This plate closes a racing quadcopter's frame from above: it clamps four arms against a lower plate and is the deck for everything else. Yearly need: 1,000.

Positions are from its centre in mm, nose at -y. M3 bolts rise through it at (±15.25, ±15.25) and (±16.5, ±28). Four more at (±25.2, ±25.3) must end here, tightened from below with nothing to hold above.

On top stand:
- two camera side plates, 2 mm thick, centred at x = ±15, each with a tab from y = -35.4 to -32.6 reaching 1.9 mm down
- two front posts with feet 5 mm wide and 6 mm long, centred at (±16.5, -28)
- two rear posts with feet 5 mm wide and 6.4 mm long, centred at (±16.5, 28), which must not twist on their single bolts
- a radio receiver, 15.2 × 10.2 × 3.7 mm on 0.5 mm tape, centred at (0, 17.9)

A circuit board sits 5 mm above the deck, with parts 1 mm deep over the receiver. Each arm prises the rim up with about 60 N at full thrust.

The receiver does not fit on a plain deck: 0.5 + 3.7 + 1 = 5.2 mm in a 5 mm space. A seat 0.8 mm deep leaves 0.6 mm free.

The same cut makes a groove for each rear post, 5.1 mm wide for a 5 mm foot, so the post cannot twist. The grooves run out at the rear edge, which leaves no corners there to clear.

I rout the plate from 2 mm 7075-T6, which keeps 1.2 mm under the seats. The four outer holes are 4.2 mm for press nuts, so those bolts tighten from below with one key. The other eight are 3.1 mm. The camera plates' tabs drop into slots 2.3 mm wide with rounded corners, and do not reach the underside. Four windows and a centre hole save mass.

At full thrust the rim's ears see about 60 × 5.3/6.8 = 47 MPa. A hard fall loads them far more, so they need a drop test.

CAD program (CadQuery, mm):

```python
"""Middle plate."""

import cadquery as cq
import math

PLATE_T = 2
STACK = 30.5 / 2  # standard 30.5 mm flight stack
POST_X, POST_Y = 16.5, 28
ARM_BOLT = (25.2, 25.3)
CLINCH_HOLE = 4.2
M3_CLOSE = 3.1  # close, since the bolts through these holes also locate the arms
CORNERS = [(1, -1), (-1, -1), (-1, 1), (1, 1)]  # front left, front right, rear right, rear left
PLATE_WAIST = [(18.8, 10.5, 20), (32.4, 25.8, 0.8)]
MIDDLE_HALF = [(9.5, -30, 1), (13.2, -37.8, 0.8), (17.4, -37.8, 0.8), (18.3, -31.8, 4), (25.3, -32.8, 0.8),
               *[(x, -y, r) for x, y, r in PLATE_WAIST[::-1]], *PLATE_WAIST, (25.3, 32.8, 0.8), (22, 31.7, 2), (10.2, 31.7, 0.8), (9, 29.6, 1)]
MIDDLE_NOTCH_Y, MIDDLE_NOTCH_R = 27.7, 2
WINDOW = [(4.2, 4.2, 0.8), (8.5, 4.2, 0.8), (12.2, 8, 0.8), (8, 12.2, 0.8), (4.2, 8.5, 0.8)]
CENTRE_HOLE = 7
POST_W, REAR_FOOT = 5, 6.4
SEAT_DEPTH, SEAT_PLAY = 0.8, 0.05  # a groove in the deck keys each rear post's foot
CAGE_IN = POST_X - POST_W / 2
TAB_PLAY, TAB_R = 0.15, 0.55
FOOT_TAB = (-35.4, -32.6)
RECEIVER = (15.2, 10.2, 3.7)
RECEIVER_Y = 17.9
RECEIVER_PLAY = 0.3  # in a seat in the deck, which keeps it off the circuit board above


def outline(corners):
    """A closed wire of straight edges, with a tangent arc at each corner."""
    turns = []
    for before, here, after in zip(corners[-1:] + corners[:-1], corners, corners[1:] + corners[:1]):
        p, radius = cq.Vector(*here[:2]), here[2]
        back, on = (cq.Vector(*before[:2]) - p).normalized(), (cq.Vector(*after[:2]) - p).normalized()
        half = math.acos(back.dot(on)) / 2
        reach = radius / math.tan(half)
        turns.append((p + back * reach, p + (back + on).normalized() * (radius / math.sin(half) - radius), p + on * reach))
    path = cq.Workplane("XY").moveTo(turns[-1][2].x, turns[-1][2].y)
    for start, middle, end in turns:
        path = path.lineTo(start.x, start.y).threePointArc((middle.x, middle.y), (end.x, end.y))
    return path.close()


def four(x, y):
    return [(sx * x, sy * y) for sx, sy in CORNERS]


def tab_slots(first, last):
    return (
        cq.Workplane("XY")
        .pushPoints([(side * (CAGE_IN + PLATE_T / 2), (first + last) / 2) for side in (1, -1)])
        .rect(PLATE_T + 2 * TAB_PLAY, last - first + 2 * TAB_R)
        .extrude(PLATE_T)
        .edges("|Z")
        .fillet(TAB_R)
    )


def deck_seats():
    """The receiver's seat, and those of the rear posts, which run out at the deck's rear edge."""
    return (
        cq.Workplane("XY", origin=(0, 0, PLATE_T - SEAT_DEPTH))
        .pushPoints([(side * POST_X, POST_Y + REAR_FOOT / 2 - 1) for side in (1, -1)])
        .rect(POST_W + 2 * SEAT_PLAY, 2 * REAR_FOOT)
        .extrude(SEAT_DEPTH)
        .pushPoints([(0, RECEIVER_Y)])
        .rect(RECEIVER[0] + 2 * RECEIVER_PLAY, RECEIVER[1] + 2 * RECEIVER_PLAY)
        .extrude(SEAT_DEPTH)
        .edges("|Z")
        .fillet(0.8)
    )


left, right = MIDDLE_HALF, [(-x, y, r) for x, y, r in MIDDLE_HALF[::-1]]
plate = (
    outline([(0, -MIDDLE_NOTCH_Y, MIDDLE_NOTCH_R), *left, (0, MIDDLE_NOTCH_Y, MIDDLE_NOTCH_R), *right])
    .extrude(PLATE_T)
    .faces(">Z")
    .workplane(origin=(0, 0, PLATE_T))
    .hole(CENTRE_HOLE)
    .pushPoints(four(STACK, STACK) + four(POST_X, POST_Y))
    .hole(M3_CLOSE)
    .pushPoints(four(*ARM_BOLT))
    .hole(CLINCH_HOLE)
)

window = outline(WINDOW).extrude(PLATE_T)
for angle in (0, 90, 180, 270):
    plate = plate.cut(window.rotate((0, 0, 0), (0, 0, 1), angle))

result = plate.cut(tab_slots(*FOOT_TAB)).cut(deck_seats())
```
